In a rover's rear suspension cage, an 8 mm square rail runs along each side, 40 mm clear above an 8 mm floor plate, and is held only at its ends, 112 mm apart. A prop is wanted at mid-length to keep the rail from bending when someone lifts the rover by it, which can pull or push with about 70 N. The rail's outer face is flush with the floor's edge, and the prop must not stand out beyond it. Dry indoor use; two a year.

A length of 8 mm square bar in 6061-T6 is as wide as the rail, so it lies flush with it and with the floor's edge. It is sawn to 40 mm, the clear height, and needs no other shaping.

The pull rules out a loose prop, so both ends are tapped M3. A 16 mm screw passes the 8 mm floor or the 8 mm rail and leaves 8 mm in the thread, which is cut 10 mm deep. Round the thread 2.5 mm of metal remains, and between the two holes the bar is solid for 17 mm.

Stress does not size it: 70 N on about 57 mm² is little more than 1 MPa.

The model, in build123d:

```python
"""Cage strut."""

import math
from collections import namedtuple
from build123d import *

STEER_RANGE = 42
BOGIE_Z, BOGIE_RANGE = 435, 30
SHEET, PLATE, SLAB = 2.5, 4, 8  # folded sheet (bent at one thickness), front frame, rear frame
PITCH = {2.5: 0.45, 3: 0.5, 4: 0.7, 5: 0.8, 6: 1, 8: 1.25}  # ISO 261 coarse
CLEAR = {2.5: 2.9, 3: 3.4, 4: 4.5, 5: 5.3, 6: 6.6, 8: 9}  # ISO 273
SINK = 2.24  # ISO 10642 head, in thread diameters
DOWEL_D = 4
HUB_L = 16
HUB_PCD = 32
OUTPUT_KEYWAY = 7.8
GEARHEAD_PCD = 35
TUBE_END = 3
ARCH_Z = 314
LEG = 25
LEG_WALL = 2
GUSSET_BOLTS_S = (5, 72)
BRACE_S = 92
PLUG_BOLT_S = 122
PLUG_SCREW_S = 134
PLUG_SCREW_X = 6.5
SENSOR_PCD = 50
MOUNT_H = 15
SENSOR_Z = ARCH_Z + MOUNT_H + PLATE
SENSOR_H = 33
FRAME_Z = SENSOR_Z + SENSOR_H
POST_L = 40
POSTS = [(x, side * y) for x, y in ((-276, 33), (-238, 47), (-166, 47), (-61, 47)) for side in (-1, 1)]
NIP_SCREWS = [(-72, -18), (-72, 18)]
JOURNAL_D = 20
RETAINER_PCD = 42
HOUSING_PCD = 57
HOUSING_FLANGE = 6
HOUSING_H = 23
COLLAR_PCD = 34
TOP_COLLAR_L = 14
DRAWBAR_T = 6
DRAWBAR_X = -14
DRAWBAR_Z = 348
DRAWBAR_SCREW_YS = (37, 54)
BLOCK_T = 20
BLOCK_SCREWS = [(x, side * y) for x, y in ((-38, 14), (-30, 45)) for side in (-1, 1)]
TRUNK_Y = -72
CLIP_EYE = 15
FLOOR_Z = 330
REAR_W = 124
MOTOR_WALL_X = 120
MAIN_WALL_X = 160
ROOF_Z = 486
ROOF_SCREW_Y, HANGER_SCREW_Y, SKIRT_SCREW_Z = 50, 22, 461
TIE_POST = (44, 3)
GEAR_FACE = 16
GEAR_HUB_L = 6
PINION_HUB_D = 25
PINION_HUB_L = 10
GEAR_HOLE_D = 18
GEAR_HOLE_PCD = 58
GUARD_SCREWS = [(-23, -73), (23, -73)]
CAGE_L = 120
CAGE_W = 114
BAR = 8
RAIL_Z = 414
CAGE_ROOM, STRUT_L = CAGE_L - 2 * SLAB, RAIL_Z - FRAME_Z - SLAB
CAGE_SCREW_YS, CAGE_DOWEL_YS = (-42, 0, 42), (-26, 26)
SPRING_W = 38
SPRING_GAP = 9
ARBOR_AF = 25
ARBOR_BOLT_D, ARBOR_BOLT_Z = 5, 47.2  # from the middle of the cage
DOG_STOP_T = 6
DOG_STOP_YS = (-35, -14, 14, 35)
ANCHOR_Y = 43.5
ANCHOR_H = 15
ANCHOR_PITCH = 12
SPRING_CLAMP_T = 6
SPRING_MIDDLE = (SPRING_GAP + SPRING_W) / 2
BUFFER_D = 15
ENCODER_EARS = 54
BOX_XS, BOX_W, BOX_H, PANEL = (-331, -57), 220, 121, 3
BOX_L = BOX_XS[1] - BOX_XS[0]
BOX_NOTCH = (8, 61)
BASE_L, BASE_W, WALL_H = BOX_L - BOX_NOTCH[0], BOX_W - 2 * PANEL, BOX_H - 2 * PANEL
BACK_X, CORNER_POST = BOX_XS[0] + BASE_L, 10
CORNER_POSTS = [(x, side * (BASE_W / 2 - PANEL - CORNER_POST / 2)) for x in (BOX_XS[0] + PANEL + CORNER_POST / 2, BACK_X - PANEL - CORNER_POST / 2) for side in (-1, 1)]
TRAY_SCREWS = [(x, y) for x in (-214, -100) for y in (-30, 30)]
BOARD_L = 72
BOARD_W = 84
BOARD_INSET = 4
POWER_BOARD_AT, MOTOR_BOARDS_AT = (-194, 49), [(-118, -38), (-194, -38), (-118, 49)]  # front wheels, rear wheels, chassis joints
BATTERY_X = -278
COMPUTER_AT = (BATTERY_X, -30)
COMPUTER_HOLES = [(x, y) for x in (-39, 19) for y in (-24.5, 24.5)]
INCLINOMETER_AT = (BATTERY_X - 12, 24)
MODULE_EARS = 36
CHARGER_AT = (BATTERY_X, 63)
CHARGER_EARS = 63
COMPASS_X = -30  # under the front arch, from its axle: 145 from the battery, 170 from its leads and 160 or more from every motor
UP = (0, 0, 1)
DOWN = (0, 0, -1)
AHEAD = (-1, 0, 0)
LEFT = (0, -1, 0)
RIGHT = (0, 1, 0)
STANDING = (Align.CENTER, Align.CENTER, Align.MIN)


def polar(radius, angle):
    return radius * math.cos(math.radians(angle)), radius * math.sin(math.radians(angle))


def bolt_circle(diameter, angles=(45, 135, 225, 315), x=0):
    return [(x + polar(diameter / 2, a)[0], polar(diameter / 2, a)[1]) for a in angles]


def at_height(points, z):
    return [(*p, z) for p in points]


def facing(point, way):
    """The place at point whose z axis points that way."""
    return Plane(point, z_dir=way).location


Drilling = namedtuple("Drilling", "spots along d depth thread thread_depth sink reamed", defaults=(0, 0, 0, ""))


def plain(spots, along, size, depth):
    return Drilling(spots, along, CLEAR[size], depth)


def sunk(spots, along, size, depth):
    return Drilling(spots, along, CLEAR[size], depth, sink=round(SINK * size, 2))


def tapped_through(spots, along, size, depth):
    return Drilling(spots, along, round(size - PITCH[size] + 0.01, 1), depth, size, depth)


def tapped_blind(spots, along, size, depth):
    return tapped_through(spots, along, size, depth)._replace(depth=depth + 3 * PITCH[size])


def dowelled(spots, along, how):
    """A dowel's hole, "through" a plate or "blind" in its edge."""
    return Drilling(spots, along, DOWEL_D, SLAB, reamed=how)


BOARD_HOLES = [(x * (BOARD_L / 2 - BOARD_INSET), y * (BOARD_W / 2 - BOARD_INSET)) for x in (-1, 1) for y in (-1, 1)]
BOARD_SCREWS = [(x + u, y + v) for x, y in (POWER_BOARD_AT, *MOTOR_BOARDS_AT) for u, v in BOARD_HOLES]
COMPUTER_SCREWS = [(COMPUTER_AT[0] + u, COMPUTER_AT[1] + v) for u, v in COMPUTER_HOLES]
MODULE_SCREWS = [(INCLINOMETER_AT[0], INCLINOMETER_AT[1] + side * MODULE_EARS / 2) for side in (-1, 1)] + [(CHARGER_AT[0] + side * CHARGER_EARS / 2, CHARGER_AT[1]) for side in (-1, 1)]
COMPASS_SCREWS = [(COMPASS_X, side * MODULE_EARS / 2) for side in (-1, 1)]
RIM_SCREWS = bolt_circle(HUB_PCD, (60, 180, 300))
FOOT_SCREWS, COLLAR_SCREWS = bolt_circle(COLLAR_PCD, (60, 180, 300)), bolt_circle(COLLAR_PCD, (0, 120, 240))
DRAWBAR_SCREWS = [(side * y, FRAME_Z - BLOCK_T / 2 - DRAWBAR_Z) for side in (1, -1) for y in DRAWBAR_SCREW_YS]
ENCODER_SCREWS = bolt_circle(ENCODER_EARS, (0, 180))
WALL_SCREW_YS, WALL_DOWEL_YS = (-50, -18, 18, 50), (-36, 36)  # a bulkhead takes its first dowel in a hole and its second in a slot
WALL_SCREWS, WALL_DOWELS = ([(x + SLAB / 2, y) for x in (MOTOR_WALL_X, MAIN_WALL_X) for y in ys] for ys in (WALL_SCREW_YS, WALL_DOWEL_YS))
RETAINER_SCREWS = bolt_circle(RETAINER_PCD, (90, 210, 330))
ANCHORS = [(side * SPRING_MIDDLE, side * ANCHOR_Y) for side in (-1, 1)]
ANCHOR_HOLES = [(0, side * ANCHOR_PITCH / 2) for side in (-1, 1)]
ANCHOR_SCREWS = [(x, y + v) for x, y in ANCHORS for _, v in ANCHOR_HOLES]
CAGE_FLOOR_Y = FRAME_Z + SLAB / 2 - BOGIE_Z
RAIL_Y, RAIL_SCREW_XS = (CAGE_W - BAR) / 2, (-(CAGE_L - SLAB) / 2, 0, (CAGE_L - SLAB) / 2)
BUFFER = Vector(RAIL_Y - 2, RAIL_Z + BAR + BUFFER_D / 2 - BOGIE_Z).rotate(Axis.Z, BOGIE_RANGE)  # where a rail arrives at full roll
BUFFERS = [(side * BUFFER.X, BUFFER.Y) for side in (-1, 1)]
STEER_BUFFER = Vector(DRAWBAR_X + DRAWBAR_T + BUFFER_D / 2, sum(DRAWBAR_SCREW_YS) / 2).rotate(Axis.Z, -STEER_RANGE)  # where a drawbar's root arrives at full lock
STEER_BUFFERS = [(STEER_BUFFER.X, side * STEER_BUFFER.Y) for side in (1, -1)]
HOUSING_HOLES = plain(at_height(bolt_circle(HOUSING_PCD), 0), UP, 4, PLATE)
WALL_FOOT_HOLES = [tapped_blind([(y, FLOOR_Z - BOGIE_Z, SLAB / 2) for y in WALL_SCREW_YS], RIGHT, 4, 10),
                   dowelled([(WALL_DOWEL_YS[0], FLOOR_Z - BOGIE_Z, SLAB / 2)], RIGHT, "blind")]
WALL_TOP_HOLES = tapped_blind([(side * ROOF_SCREW_Y, ROOF_Z - BOGIE_Z, SLAB / 2) for side in (-1, 1)], LEFT, 4, 10)
WALL_SIDE_HOLES = [tapped_blind([(side * REAR_W / 2, SKIRT_SCREW_Z - BOGIE_Z, SLAB / 2)], (-side, 0, 0), 4, 10) for side in (-1, 1)]
HOLES = {
    "leg": [plain([(LEG / 2, s, -LEG / 2) for s in (*GUSSET_BOLTS_S, PLUG_BOLT_S)], AHEAD, 5, LEG), plain([(0, BRACE_S, 0)], DOWN, 5, LEG),
            Drilling([(side * PLUG_SCREW_X, s, 0) for side in (-1, 1) for s in (PLUG_BOLT_S, PLUG_SCREW_S)], DOWN, 3.8, 2 * LEG_WALL),
            Drilling([(0, PLUG_SCREW_S, -LEG)], UP, 3.8, 2 * LEG_WALL)],
    "hub": [tapped_through(at_height(RIM_SCREWS, 0), UP, 4, HUB_L)],
    "arch plate": [tapped_through(at_height(COMPASS_SCREWS, 0), DOWN, 3, SHEET)],
    "motor tube": [plain(at_height(bolt_circle(GEARHEAD_PCD), TUBE_END), DOWN, 4, TUBE_END)],
    "front plate": [HOUSING_HOLES, sunk(at_height(BLOCK_SCREWS, PLATE), DOWN, 4, PLATE), sunk(at_height(POSTS, 0), UP, 4, PLATE)],
    "deck": [HOUSING_HOLES, sunk(at_height(POSTS, PLATE), DOWN, 4, PLATE), tapped_through(at_height(TRAY_SCREWS + NIP_SCREWS, PLATE), DOWN, 4, PLATE)],
    "lower housing": [tapped_through(at_height(bolt_circle(HOUSING_PCD), HOUSING_FLANGE), DOWN, 4, HOUSING_FLANGE)],
    "upper housing": [tapped_blind(at_height(bolt_circle(HOUSING_PCD), 0), UP, 4, 10), tapped_blind(at_height(ENCODER_SCREWS, HOUSING_H), DOWN, 3, 7)],
    "pin foot": [tapped_blind(at_height(FOOT_SCREWS, 0), UP, 5, 10)],
    "drawbar": [plain(at_height(DRAWBAR_SCREWS[:2], DRAWBAR_T), DOWN, 5, DRAWBAR_T), tapped_through([(CLIP_EYE - TRUNK_Y, 0, DRAWBAR_T)], DOWN, 4, DRAWBAR_T)],
    "drawbar block": [tapped_blind(at_height(BLOCK_SCREWS, BLOCK_T), DOWN, 4, 10), tapped_blind([(DRAWBAR_X, y, BLOCK_T / 2) for y, _ in DRAWBAR_SCREWS], AHEAD, 5, 7.5)],
    "top collar": [tapped_through(at_height(COLLAR_SCREWS, TOP_COLLAR_L), DOWN, 4, TOP_COLLAR_L)],
    "pivot pin": [tapped_blind([(0, 0, 0)], UP, 8, 20)],
    "post": [tapped_blind([(0, 0, 0)], UP, 4, 10), tapped_blind([(0, 0, POST_L)], DOWN, 4, 10)],
    "anchor block": [plain(at_height(ANCHOR_HOLES, ANCHOR_H), DOWN, 5, ANCHOR_H)],
    "spring clamp": [tapped_through(at_height(ANCHOR_HOLES, SPRING_CLAMP_T), DOWN, 5, SPRING_CLAMP_T)],
    "arbor": [Drilling([(0, -ARBOR_AF / 2, ARBOR_BOLT_Z)], RIGHT, ARBOR_BOLT_D + 0.1, ARBOR_AF)],
    "spring shaft": [Drilling([(0, -JOURNAL_D / 2, side * ARBOR_BOLT_Z) for side in (-1, 1)], RIGHT, ARBOR_BOLT_D + 0.1, JOURNAL_D)],
    "dog stop": [tapped_blind([(y, FRAME_Z + SLAB - BOGIE_Z, DOG_STOP_T / 2) for y in DOG_STOP_YS], RIGHT, 4, 10)],
    "bearing retainer": [sunk(at_height(RETAINER_SCREWS, 0), UP, 3, SHEET)],
    "gear": [Drilling(at_height(bolt_circle(GEAR_HOLE_PCD, range(30, 360, 60)), GEAR_HUB_L + GEAR_FACE), DOWN, GEAR_HOLE_D, GEAR_FACE)],
    "floor": [sunk(at_height(WALL_SCREWS, 0), UP, 4, SLAB), sunk(at_height(FOOT_SCREWS, 0), UP, 5, SLAB), sunk([(0, 0, 0)], UP, 8, SLAB),
              sunk(at_height(STEER_BUFFERS, 0), UP, 6, SLAB), dowelled(at_height(WALL_DOWELS, 0), UP, "through")],
    "motor bulkhead": [*WALL_FOOT_HOLES, WALL_TOP_HOLES, sunk([(*TIE_POST, SLAB)], DOWN, 4, SLAB)],
    "main bulkhead": [*WALL_FOOT_HOLES, WALL_TOP_HOLES, *WALL_SIDE_HOLES, sunk(at_height(BUFFERS, 0), UP, 6, SLAB), tapped_through(at_height(GUARD_SCREWS, 0), UP, 4, SLAB),
                      tapped_through(at_height(RETAINER_SCREWS, 0), UP, 3, SLAB)],
    "stop pin": [tapped_blind([(0, 0, 0)], UP, 6, 10)],
    "hanger": [tapped_blind([(side * HANGER_SCREW_Y, ROOF_Z - BOGIE_Z, SLAB / 2) for side in (-1, 1)], LEFT, 4, 10), *WALL_SIDE_HOLES,
               tapped_through(at_height(ENCODER_SCREWS, SLAB), DOWN, 3, SLAB)],
    "cage wall": [sunk([(y, CAGE_FLOOR_Y, 0) for y in CAGE_SCREW_YS], UP, 4, SLAB), dowelled([(y, CAGE_FLOOR_Y, 0) for y in CAGE_DOWEL_YS], UP, "through"),
                  tapped_blind([(side * RAIL_Y, RAIL_Z - BOGIE_Z, SLAB / 2) for side in (-1, 1)], LEFT, 3, 10), tapped_through(at_height(ENCODER_SCREWS, 0), UP, 3, SLAB)],
    "cage floor": [*[tapped_blind([(side * CAGE_ROOM / 2, y, SLAB / 2) for y in CAGE_SCREW_YS], (-side, 0, 0), 4, 10) for side in (-1, 1)],
                   *[dowelled([(side * CAGE_ROOM / 2, y, SLAB / 2) for y in CAGE_DOWEL_YS], (-side, 0, 0), "blind") for side in (-1, 1)],
                   plain(at_height(ANCHOR_SCREWS, 0), UP, 5, SLAB), sunk([(0, y, 0) for y in DOG_STOP_YS], UP, 4, SLAB),
                   plain(at_height(bolt_circle(SENSOR_PCD), SLAB), DOWN, 6, SLAB), plain([(0, side * RAIL_Y, 0) for side in (-1, 1)], UP, 3, SLAB)],
    "cage rail": [sunk([(x, 0, BAR) for x in RAIL_SCREW_XS], DOWN, 3, BAR)],
    "cage strut": [tapped_blind([(0, 0, 0)], UP, 3, 10), tapped_blind([(0, 0, STRUT_L)], DOWN, 3, 10)],
    "corner post": [tapped_blind([(0, 0, WALL_H)], DOWN, 3, 11)],
    "lid": [sunk(at_height(CORNER_POSTS, PANEL), DOWN, 3, PANEL)],
    "tray": [tapped_through(at_height(BOARD_SCREWS, PLATE), DOWN, 3, PLATE)],
    "shelf": [tapped_through(at_height(COMPUTER_SCREWS, PLATE), DOWN, 2.5, PLATE), tapped_through(at_height(MODULE_SCREWS, PLATE), DOWN, 3, PLATE)],
}


def drill(piece):
    """Cuts a piece's drilled, tapped and countersunk holes in the part that is being built."""
    for hole in HOLES[piece]:
        with Locations(*[facing(spot, hole.along) for spot in hole.spots]):
            Cylinder(hole.d / 2, hole.depth, align=STANDING, mode=Mode.SUBTRACT)
            if hole.thread:
                Cylinder(hole.thread / 2, hole.thread_depth, align=STANDING, mode=Mode.SUBTRACT)
            if hole.sink:
                Cone(hole.sink / 2, hole.d / 2, (hole.sink - hole.d) / 2, align=STANDING, mode=Mode.SUBTRACT)


HOLES["pinion"] = [tapped_through([(PINION_HUB_D / 2, 0, PINION_HUB_L / 2)], AHEAD, 4, PINION_HUB_D / 2 - OUTPUT_KEYWAY)]

with BuildPart() as strut:
    Box(BAR, BAR, STRUT_L, align=STANDING)
    drill("cage strut")

result = strut.part
```
